If a battery cell fails, hot gas and particles shoot from the vent in its lid against the plastic roof of a gas duct. This part protects the roof where the jet strikes.

- Six vents lie on the duct's centreline, at 32.5 mm pitch, so they span 162.5 mm.
- The roof's flat underside is 16.5 mm wide and 192 mm long, centred over them, 7.6 mm above the lids.
- It may take no more than 1 mm of the duct's height.
- It is fitted from below, must stay up under vibration, and must insulate electrically, since live bars lie close by.
- One unit needs one; 100,000 a year.

Mica withstands flame and insulates, which rules out a steel strip near live bars. I cut it from self-adhesive sheet with a steel-rule die: a plain outline needs nothing dearer, and the adhesive holds it without clips in the gas stream.

At 190 × 16 mm it covers nearly the whole flat of the roof and reaches 13.75 mm past the outermost vents' centres. The 0.25 mm left at each side and 1 mm at each end allow for placing by hand. It is 0.5 mm thick, half of what the duct can spare. Corners of 1 mm radius are less likely to chip or lift. How long it holds against a real jet has to be tested.

The part in FreeCAD (millimetres):

```python
"""Vent shield."""

import FreeCAD as App
import Part
from FreeCAD import Vector

EDGE_R = 1
MICA_L, MICA_W, MICA_T = 190, 16, 0.5
length = MICA_L
width = MICA_W
thick = MICA_T

blank = Part.makeBox(length, width, thick, Vector(-length / 2, -width / 2, 0))
corners = [e for e in blank.Edges if e.BoundBox.ZLength > thick / 2]
result = blank.makeFillet(EDGE_R, corners)

Part.show(result)
```
